- Cross shaft of a camera lift: a worm wheel's hub turns it inside a sealed housing, and two arms outside swing with it through 53 degrees.
- Stations in mm from the crawler's middle plane; the shaft is fed in from the minus side:
  - hub, bore 15.02 with a 0.8 mm chamfer at its minus end, 4 mm keyway: −10.6 to 27.9. It must not drift toward the minus side.
  - ball bearings 15 × 24 × 5: from 28 to 33 on both sides
  - two lip seals for a 15 mm shaft on each side: 33.1 to 39.1
  - arms, clamped bore 15, 4 mm keyway: 42.5 to 50 on both sides, each kept on by an end washer with an M5 screw
- Both arms must stand at the same angle.
- Torque: up to 22 N m, when the hub's clutch slips; half goes to each arm.
- Sewage and grit reach the outer seals.
- 150 a year.

Seals that rub on a slowly rocking shaft in grit need a hard, stainless track. So the shaft is 420, hardened between the arms, with ground journals.

It is 100 mm long and 15 mm thick nearly throughout, so bearings and seals slide on from the ends. The only step is a 17.4 mm collar from −28 to −10.6. One shoulder stops the hub, the other stops the bearing on that side. At the other end the hub itself reaches the bearing. The hub's chamfer opens its mouth to 16.6 mm. The flat of a 17 mm collar with 0.4 mm chamfers would end inside it, at 16.2 mm, and the hub would drift 0.2 mm toward the minus side until chamfer met chamfer. So the collar is 17.4 mm thick, and its edge at the hub has a chamfer of only 0.1 mm: the flat reaches 17.2 mm, and the hub bears on a ring 0.3 mm wide. Each arm takes 11 N m, and the 12.5 mm core left at a key seat then sees 29 N/mm² in torsion.

The hub's key seat is 25 mm long, with 21 mm of straight flank: 22/0.0075 = 2,930 N over 21 × 1.5 mm is 93 N/mm².

The arms' key seats begin at 40.75 mm, clear of the seals, and run out at the shaft's ends. The seals' lips cross them on the way in, and the edges can cut them: deburr the seats, and fill each flush with a plastic slip until the seals are on. All three seats are milled in one line, which sets both arms to the same angle. Each end has an M5 thread, 10 mm deep.

The part in CadQuery (millimetres):

```python
"""Lift shaft."""

from math import radians, tan
import cadquery as cq

HOUSING_Y = 37
HOUSING_WALL = 9
ARM_IN = 42.5
ARM_CLAMP_T = 7.5
LIFT_SHAFT_D, LIFT_SHAFT_MID_D, LIFT_SHAFT_END = 15, 17.4, ARM_IN + ARM_CLAMP_T
CAP_IN = HOUSING_Y - HOUSING_WALL
SLIP_HUB_START = -10.6
THREAD_PITCH = {5: 0.8}
LEAD_IN = 0.4
COLLAR_EDGE = 0.1  # chamfer at the hub, small so that the collar's flat reaches past the hub's 16.6 mouth
SIDES = (-1, 1)
POINT = tan(radians(20))  # drills have 140 degree points


def tapped(d, depth):
    """A tapped blind hole from the origin along +z."""
    pitch = THREAD_PITCH[d]
    r, core, end = d / 2, (d - pitch) / 2, depth + 2 * pitch
    return (
        cq.Workplane("XZ")
        .polyline([(0, 0), (r, 0), (r, depth), (core, depth), (core, end), (0, end + core * POINT)])
        .close()
        .revolve(360, (0, 0), (0, 1))
    )


def key_seat(radius, middle, length, width, depth):
    """DIN 6885 keyway in a shaft along z, on its +x side."""
    return (
        cq.Workplane("YZ", origin=(radius - depth, 0, middle))
        .slot2D(length, width, 90)
        .extrude(depth + 1)
    )


R, MID_R = LIFT_SHAFT_D / 2, LIFT_SHAFT_MID_D / 2
LIFT_SHAFT_PROFILE = [
    (0, -LIFT_SHAFT_END),
    (R - 0.6, -LIFT_SHAFT_END),
    (R, -LIFT_SHAFT_END + 0.6),
    (R, -CAP_IN),
    (MID_R - LEAD_IN, -CAP_IN),
    (MID_R, -CAP_IN + LEAD_IN),
    (MID_R, SLIP_HUB_START - COLLAR_EDGE),
    (MID_R - COLLAR_EDGE, SLIP_HUB_START),
    (R, SLIP_HUB_START),
    (R, LIFT_SHAFT_END - 0.6),
    (R - 0.6, LIFT_SHAFT_END),
    (0, LIFT_SHAFT_END),
]
ARM_KEY, HUB_KEY = ARM_IN + ARM_CLAMP_T / 2, 5

shaft = cq.Workplane("XZ").polyline(LIFT_SHAFT_PROFILE).close().revolve(360, (0, 0), (0, 1))
shaft = shaft.cut(key_seat(R, HUB_KEY, 25, 4, 2.5))
for s in SIDES:
    shaft = shaft.cut(key_seat(R, s * (ARM_KEY + 1.5), 14, 4, 2.5))  # runs out at the end

end_hole = tapped(5, 10).translate((0, 0, -LIFT_SHAFT_END))
shaft = shaft.cut(end_hole).cut(end_hole.mirror("XY"))

result = shaft
```
